This is the removable head of a hydraulic cylinder: it guides the rod, keeps oil in and stops the piston. Datum: the plane where the barrel's 110 mm bore ends; positive outward.

- Barrel: seat 112 mm from 3 to 46 mm, then a cone to 116 mm, then thread M120 × 2 out to the end face at 78 mm. Outside 130 mm.
- Oil port, 20 mm, centred at 13 mm. Oil must pass even with the piston against the head.
- Rod: 60 mm, chromed.
- Chosen seals: bush 60 × 65 × 40, rod seal 60 × 70 × 7, wiper 60 × 68.6 × 5.3, O-ring 105 × 4 with a 1.5 mm back-up ring.

The piston stalls against it with 200 kN; oil reaches 210 bar. Grit and ice on the rod. Seals get changed in the field. 600 a year.

The head screws in and is never welded, so I can use C45, turned in one chucking to keep bore, seat and thread true to each other.

The inner nose is 102 mm across and 26 mm long. It leaves a ring 4 to 5 mm wide past the port, so oil reaches the piston's rim even when the piston rests on the nose.

Next comes the land for the 112 mm seat with the O-ring groove, 6.4 mm wide, then the thread. About 16.5 mm of thread engages. With half of that as shear area at the 117.5 mm root, 200 kN gives 66 MPa.

Inside, from the oil outward, come bush, rod seal and wiper, so the wiper stops grit first. Between them the bore is 60.3 mm and doesn't touch the rod. A 10 mm flange seats on the barrel's end, and two 8 mm holes take a pin spanner for seal changes.

CAD program (CadQuery, mm):

```python
"""Gland."""

import cadquery as cq

BARREL_D = 130
ROD = 60
GLAND_IN, GLAND_FLANGE = 78, 10
GLAND_L = GLAND_IN + GLAND_FLANGE
GLAND_THREAD = 120
GLAND_THREAD_Z = 56
RELIEF = 4
SEAT_D, LAND_D, NOSE_D, NOSE_L = 112, 111.9, 102, 26
GLAND_RING_Z = 36
GLAND_RING_D = 105.6
GLAND_RING_W = 6.4
BUSH_D = ROD + 5
BUSH_L = 40
BUSH_LEAD = 1.5
GLAND_BORE = ROD + 0.3
CUP_Z = 62
CUP_D = ROD + 10
CUP_GROOVE = 8
WIPER_Z, WIPER_D, WIPER_W, WIPER_LIP_D = GLAND_L - 8, ROD + 8.6, 5.3, ROD + 3
SPANNER_D, SPANNER_PCD, SPANNER_DEPTH = 8, 100, 8


def turned(*profile):
    """Revolves a profile of (diameter, z) points."""
    return (
        cq.Workplane("XZ")
        .polyline([(d / 2, z) for d, z in profile])
        .close()
        .revolve(360, (0, 0), (0, 1))
    )


def ring(inner, outer, width, z=0):
    return cq.Workplane("XY", origin=(0, 0, z)).circle(outer / 2).circle(inner / 2).extrude(width)


gland = (
    turned((BUSH_D + 1, 0), (NOSE_D, 0), (NOSE_D, NOSE_L), (LAND_D - 2, NOSE_L), (LAND_D, NOSE_L + 3), (LAND_D, GLAND_THREAD_Z),
           (GLAND_THREAD - 3, GLAND_THREAD_Z), (GLAND_THREAD, GLAND_THREAD_Z + 1.5), (GLAND_THREAD, GLAND_IN - RELIEF),
           (GLAND_THREAD - 3, GLAND_IN - RELIEF), (GLAND_THREAD - 3, GLAND_IN), (BARREL_D, GLAND_IN), (BARREL_D, GLAND_L - 2),
           (BARREL_D - 4, GLAND_L), (WIPER_LIP_D, GLAND_L), (WIPER_LIP_D, WIPER_Z), (GLAND_BORE, WIPER_Z), (GLAND_BORE, BUSH_L),
           (BUSH_D, BUSH_L), (BUSH_D, BUSH_LEAD))
    .cut(ring(GLAND_RING_D, SEAT_D, GLAND_RING_W, GLAND_RING_Z))
    .cut(ring(ROD, CUP_D, CUP_GROOVE, CUP_Z))
    .cut(ring(ROD, WIPER_D, WIPER_W, WIPER_Z))
    .faces(">Z").workplane(origin=(0, 0, GLAND_L))
    .polarArray(SPANNER_PCD / 2, 0, 360, 2)  # for the pin spanner
    .hole(SPANNER_D, SPANNER_DEPTH)
)

result = gland
```
